This is the fixed handle of one-hand snips; a lever in the same layer closes against it. Datum: jaw bolt's axis, x right, y to the tips.

- Fixed blade: lies flat on the front, over x 3 to 12, y −34 to −57, and is joined there for good.
- Lever: turns 30° to the left about (0, −28.5). Hub radius 6.7 mm; boss radius 8.5 mm about (−3.5, −48.2).
- Shut stop: lever's heel at x = −0.6, y −57 to −62.
- Open stop: lever's spur, on a line 45° right and back from its pivot, 7.3 to 9.3 mm out.
- Latch lug: face from (3.1, −62.6) to (2.0, −64.0), pulling left and towards the tips with 28 N; catch it by 1 mm or more.
- Spring: 1.6 mm wire hooks through at (9.1, −69.3).
- Soft grip: outer edge through (22, −71), (23.7, −87), (20.3, −119), (19.4, −153.5).
- Squeeze: 250 N at y = −119.
- Yearly need: 40,000.

Both stops and the latch's lug meet this handle in its own layer, so a flat blank does the whole job. It is 3.42 mm 42CrMo4, copper brazed to the blade and then hardened with it, because brazing heat would soften a finished plate.

The front end is hollowed 0.6 mm clear of the lever's boss. Its tip is cut along the 45° line, so the spur lands on a face and not on a corner. The heel is a straight face at x = −0.6.

Behind the heel, a notch leaves a tooth 0.6 mm from the latch's lug, overlapping it by about 2 mm. Behind the lap, that notch leaves 9.3 mm of metal, where 250 N × 55 mm / 49 mm³ gives about 280 MPa; the shank, 7.6 mm wide near y = −83, comes close to that. Toughened steel carries that easily.

The spring's hole is 2.7 mm, so the bent wire can thread through and turn. The shank follows the grip's outline, 2.2 mm inside it.

CAD program (FreeCAD, mm):

```python
"""Right handle."""

import math

import FreeCAD as App
import Part
from FreeCAD import Vector

PLATE = 3.42  # 10 gauge cold-rolled strip
CORNER_R, SMALL_R = 1.7, 0.5
RIVET_AT = (0, -28.5)
PIN_ARM, PIN_ANGLE = 20, 10
PIN_AT = (
    RIVET_AT[0] - PIN_ARM * math.sin(math.radians(PIN_ANGLE)),
    RIVET_AT[1] - PIN_ARM * math.cos(math.radians(PIN_ANGLE)),
)
GRIP_OUTER = [(17.6, -54), (20.1, -63), (22, -71), (23.7, -87), (22.7, -100), (20.3, -119), (19.5, -137), (19.4, -153.5)]
GRIP_INNER = [(10.8, -153.5), (9.3, -140), (9.2, -128), (10.2, -111), (11.4, -90), (10.4, -79)]
GRIP_WALL = 2.2
NECK = [(11.2, -39.7), (12.3, -44.5)]
LUG = [(8.3, -73.5), (6.5, -68.4)]  # carries the spring's hook
HEEL = [(-0.6, -63.3), (-0.6, -55)]  # the face on which the handles shut
SIDE_X, SIDE_TOP, SIDE_GAP = 2.3, -37, 0.6  # where the handles face each other
BOSS_R = 8.5  # the lever swells round the drive pin's seat, into a hollow of the right handle
HUB_R = 6.7
STOP_ANGLE = -45
LATCH_AT = (-6.3, -55.1)
LATCH_ANGLE = -37
CATCH_FROM = 12
CATCH_TO = 15.5
TOOTH_TIP, CATCH_PLAY, NOTCH_DEEP = -2.3, 0.6, 2
LATCH_PLACE = App.Placement(Vector(*LATCH_AT, 0), App.Rotation(Vector(0, 0, 1), LATCH_ANGLE))
HOOK_X, HOOK_Y = 9.1, -69.3
HOOK_HOLE = 2.7


def corners(body, points):
    """The upright edges of a plate nearest to those points."""
    middles = [Vector(p[0], p[1], PLATE / 2) for p in points]
    return [min(body.Edges, key=lambda edge: (edge.CenterOfMass - middle).Length) for middle in middles]


def right_plate():
    """The shank, one wall inside its grip, closed by the catch, the heel and the stop."""
    outer = [Vector(*p) for p in NECK] + [Vector(x - GRIP_WALL, y, 0) for x, y in GRIP_OUTER]
    inner = [Vector(x + GRIP_WALL, y, 0) for x, y in GRIP_INNER] + [Vector(*LUG[0])]

    flank = CATCH_FROM - CATCH_PLAY
    *notch, tooth = [
        LATCH_PLACE.multVec(Vector(x, y, 0))
        for x, y in [(CATCH_TO + 2.5, NOTCH_DEEP), (flank, NOTCH_DEEP), (flank, TOOTH_TIP)]
    ]
    side_x = SIDE_X + SIDE_GAP
    side_top = (side_x, SIDE_TOP)
    stop_r = HUB_R + SIDE_GAP
    stop = (
        RIVET_AT[0] + stop_r * math.cos(math.radians(STOP_ANGLE)),
        RIVET_AT[1] + stop_r * math.sin(math.radians(STOP_ANGLE)),
    )

    # the hollow round the boss, from the heel to the side
    hollow_r = BOSS_R + SIDE_GAP
    heel_x = HEEL[1][0]
    hollow_low = (heel_x, PIN_AT[1] - math.sqrt(hollow_r**2 - (heel_x - PIN_AT[0]) ** 2))
    hollow_mid = (PIN_AT[0] + hollow_r, PIN_AT[1])
    hollow_high = (side_x, PIN_AT[1] + math.sqrt(hollow_r**2 - (side_x - PIN_AT[0]) ** 2))

    outer_curve = Part.BSplineCurve()
    outer_curve.interpolate(Points=outer)
    outer_edge = outer_curve.toShape()

    # the round end of the grip, tangent to the outer curve
    start = outer_edge.tangentAt(outer_edge.LastParameter).normalize()
    chord = inner[0] - outer[-1]
    along = Vector(chord).normalize()
    bisector = start + along
    end_mid = outer[-1] + bisector * (chord.Length / bisector.Length**2)
    end_edge = Part.Arc(outer[-1], end_mid, inner[0]).toShape()
    end = along * (2 * start.dot(along)) - start

    inner_curve = Part.BSplineCurve()
    inner_curve.interpolate(Points=inner, InitialTangent=end, FinalTangent=Vector(-0.7, 1, 0))

    catch = Part.makePolygon([Vector(*p) for p in [*LUG, *notch, tooth, HEEL[0], hollow_low]])
    hollow = Part.Arc(Vector(*hollow_low), Vector(*hollow_mid), Vector(*hollow_high))
    side = Part.makePolygon([Vector(*p) for p in [hollow_high, side_top, stop, NECK[0]]])
    outline = Part.Wire(
        [outer_edge, end_edge, inner_curve.toShape(), *catch.Edges, hollow.toShape(), *side.Edges]
    )
    plate = Part.Face(outline).extrude(Vector(0, 0, PLATE))

    plate = plate.makeFillet(
        CORNER_R, corners(plate, [LUG[1], *notch, hollow_low, hollow_high, side_top, NECK[0]])
    )
    return plate.makeFillet(SMALL_R, corners(plate, [tooth, HEEL[0], stop]))


handle = right_plate()

result = handle.cut(Part.makeCylinder(HOOK_HOLE / 2, PLATE + 2, Vector(HOOK_X, HOOK_Y, -1)))
Part.show(result)
```
